- One of two side plates that join the opposite blade spindles of a two-blade rotor and let the hub rock.
- Datum: the blade axis at the hub's centre, on the plate's inner face; x along the blades, y up.
- Spindle flanges are 52 mm high and lie flat against the inner face. Each has a step 3.2 mm deep whose shoulder, at x ±45, faces outward. The spindles rise outward by 0.5°.
- Four M8 screws enter the flanges near x ±39, y ±18.
- The rocking pin has a 22 mm seat at y 21. Its load, 4.1 kN along x, acts 6 mm inside the inner face.
- Pull of the blades: 7.75 kN on each plate, outward at both ends.
- 933 rpm, outdoors.
- 160 a year.

If the screws carried the blades' pull, they would have to do it by friction or in shear. Instead the plate ends in two lips, 3 mm deep, that hook over the flanges' shoulders. Each bears on about 52 × 3 mm, or 50 MPa, and the screws only clamp. The lips are cut at 0.5° to match the spindles.

The plate is 8 mm thick. Across the pin's hole about 60 mm of its 82 mm height remains, so the pull makes 16 MPa of tension there. It enters 5.5 mm from the plate's middle, and the bending adds up to 67 MPa. The outline rises higher above the blade axis than it drops below, because the hole sits 21 mm up and needs 12 mm of metal over it.

The pin's load is offset and tries to tip it in its seat. A 4 mm boss lengthens the seat from 8 to 12 mm, which cuts the edge pressure from about 200 to 110 MPa.

It is milled from 7075-T6 plate.

CAD program (FreeCAD, mm):

```python
"""Hub cheek."""

import math
import FreeCAD as App
import Part
from FreeCAD import Vector

UNDERSLING = 21
TEETER_SEAT = 22
TEETER_BOSS = (34, 4)
PRECONE = 0.5  # eases the lift's moment on the roots
CHEEK_T = 8
CHEEK_END = 50
HOOK_AT, HOOK_HIGH = 45, 3  # the cheeks hook over the spindles' flanges and take the blades' pull; the screws only clamp
SPINDLE_SCREWS = [(39, 18), (39, -18)]
LEAD_IN = 0.5


def sin(angle):
    return math.sin(math.radians(angle))


def cos(angle):
    return math.cos(math.radians(angle))


def prism(corners, z, high):
    """A prism up from z through corners (u, v), or (u, v, radius) where they are rounded."""
    points = [Vector(c[0], c[1], z) for c in corners]
    solid = Part.Face(Part.makePolygon(points + points[:1])).extrude(Vector(0, 0, high))
    for u, v, radius in (c for c in corners if len(c) > 2):
        upright = [e for e in solid.Edges if all(math.hypot(p.X - u, p.Y - v) < 0.01 for p in e.Vertexes)]
        solid = solid.makeFillet(radius, upright)
    return solid


def bore(d, depth, place):
    """A hole with a lead-in chamfer, up from its place."""
    hole = Part.makeCylinder(d / 2, depth, place)
    return hole.fuse(Part.makeCone(d / 2 + LEAD_IN, d / 2, LEAD_IN, place))


def coned(x, z):
    return x * cos(PRECONE) - z * sin(PRECONE), x * sin(PRECONE) + z * cos(PRECONE)


CHEEK_SCREWS = [(side * x, z) for side in (1, -1) for x, z in (coned(*screw) for screw in SPINDLE_SCREWS)]

right = [(14, -38, 14), (CHEEK_END, -26, 7), (CHEEK_END, 26, 7), (14, 44, 14)]
cheek = prism(right + [(-x, y, r) for x, y, r in right[::-1]], -HOOK_HIGH, HOOK_HIGH + CHEEK_T)
hook = [coned(HOOK_AT, z) for z in (-50, 50)]
cheek = cheek.cut(prism(hook + [(-x, y) for x, y in hook[::-1]], -HOOK_HIGH, HOOK_HIGH))

boss_d, boss_high = TEETER_BOSS
cheek = cheek.fuse(Part.makeCylinder(boss_d / 2, boss_high, Vector(0, UNDERSLING, CHEEK_T))).removeSplitter()
cheek = cheek.cut(bore(TEETER_SEAT, CHEEK_T + boss_high, Vector(0, UNDERSLING, 0)))
for x, y in CHEEK_SCREWS:
    cheek = cheek.cut(Part.makeCylinder(8.5 / 2, CHEEK_T, Vector(x, y, 0)))

result = cheek.removeSplitter()
Part.show(result)
```
